In a robot's shoulder, a crank and a lower arm turn on one axis, each on its own reducer. A short shaft, fixed in the crank, supports the arm's hub through a roller bearing. Positions are distances from the robot's middle plane.

- Crank: 80 mm bore from 85 to 110 mm; at 110 mm a seat 121 mm across with eight M8 threads on a 50 mm radius.
- The reducer's flat face closes that recess at 125 mm.
- Bearing's inner ring: bore 50 mm, 59.5 mm across, from 46 to 69 mm; it must not creep off.
- A 60 x 75 x 8 lip seal runs between 71 and 80 mm.
- A cap closes the hub at 38 mm.
- The shaft goes in from the reducer's side with the ring fitted, and must come out again.
- Grease must not pass through the crank's bore.
- Radial load up to an estimated 36 kN with all axes accelerating hard.
- 200 a year.

Everything grows in steps toward the flange, so the shaft with its ring passes through the 80 mm bore: 50 mm for the bearing, 60 mm for the seal, 80 mm for the pilot, 120 mm for the flange. The tip ends at 40 mm, 2 mm short of the cap.

With 36 kN at the bearing's middle, the 60 mm neck is bent over 27.5 mm where it leaves the crank: 990 N m, or 47 MPa. Quenched and tempered 42CrMo4 carries that easily and gives a good seal track. The seats are ground in one holding, so bearing, track and pilot share an axis.

The flange is 14 mm thick in a 15 mm recess. The M8 heads are sunk 8.5 mm, because on top of the flange they would hit the reducer. The pilot is 0.02 mm over its bore, so two M8 jacking holes push the shaft out again. An O-ring in the pilot stops the grease.

The groove at the tip suits a 50 x 2 circlip to DIN 471. That would hold the ring, but it may not pass the rollers, which sit in the hub: its lugs stand up to 30.4 mm from the axis, and the rollers leave 29.75 mm. So a spiral retaining ring made for the same groove is fitted instead. It has no lugs, and must be less than 59 mm across when fitted. It is bought, and the model below is the shaft alone.

The part in OpenSCAD (millimetres):

```openscad
// Shoulder shaft.

$fn = 96;

LEAD_IN = 0.8;  // chamfer at seats and shaft ends
CLIP_GROOVE_D = 47;  // DIN 471, 50 x 2; for a spiral ring, as a circlip's lugs may not pass the hub's rollers
CLIP_GROOVE_WIDE = 2.15;
SEAT = 0.02;
TIE_BEARING_BORE = 50;  // NU 2210
TIE_BEARING_WIDTH = 23;
CRANK_IN = 85;
TIE_BOSS_D = 120;
TIE_SHAFT_END = 40;
TIE_BEARING_AT = 46;
TIE_TRACK_D = 60;
TIE_PILOT_D = 80;
TIE_FLANGE_AT = 110;
TIE_FLANGE = 14;
TIE_SCREWS_R = 50;
TIE_SCREW_SEAT = 115.5;
TIE_RING_AT = 102;
SCREW_CLEARANCE = 9;
SCREW_HEAD_D = 14;
JACKING_D = 8;
O_RING_ROOT = 75.4;  // for a 75 x 3 O-ring in a bore of 80
O_RING_WIDE = 4;

TIE_TOP = TIE_FLANGE_AT + TIE_FLANGE;
TIE_SHOULDER = TIE_BEARING_AT + TIE_BEARING_WIDTH;
eps = 1;

// Places its children on a circle about z.
module ring(r, count, first = 0) {
    for (k = [0 : count - 1])
        rotate([0, 0, first + 360 * k / count])
            translate([r, 0, 0])
                children();
}

// Half section of a step, with a lead-in on each edge that stands out.
module step(d, z0, z1, low = LEAD_IN, high = 0) {
    polygon([
        [0, z0], [d / 2 - low, z0], [d / 2, z0 + low],
        if (high > 0) [d / 2, z1 - high],
        [d / 2 - high, z1], [0, z1]
    ]);
}

module groove(root, z0, width) {
    translate([root / 2, z0])
        square([4, width]);
}

module blank() {
    rotate_extrude($fn = 192)
        difference() {
            union() {
                step(TIE_BEARING_BORE + SEAT, TIE_SHAFT_END, TIE_SHOULDER);
                step(TIE_TRACK_D, TIE_SHOULDER, CRANK_IN);
                step(TIE_PILOT_D + SEAT, CRANK_IN, TIE_FLANGE_AT);
                step(TIE_BOSS_D, TIE_FLANGE_AT, TIE_TOP, high = LEAD_IN);
            }
            groove(CLIP_GROOVE_D, TIE_BEARING_AT - CLIP_GROOVE_WIDE, CLIP_GROOVE_WIDE);
            groove(O_RING_ROOT, TIE_RING_AT - O_RING_WIDE / 2, O_RING_WIDE);
        }
}

difference() {
    blank();

    // flange screws
    ring(TIE_SCREWS_R, 8, 22.5) {
        translate([0, 0, TIE_FLANGE_AT - eps])
            cylinder(d = SCREW_CLEARANCE, h = TIE_FLANGE + 2 * eps);
        // screw heads
        translate([0, 0, TIE_SCREW_SEAT])
            cylinder(d = SCREW_HEAD_D, h = TIE_TOP - TIE_SCREW_SEAT + eps);
    }

    // jacking holes
    ring(TIE_SCREWS_R, 2)
        translate([0, 0, TIE_FLANGE_AT - eps])
            cylinder(d = JACKING_D, h = TIE_FLANGE + 2 * eps);
}
```
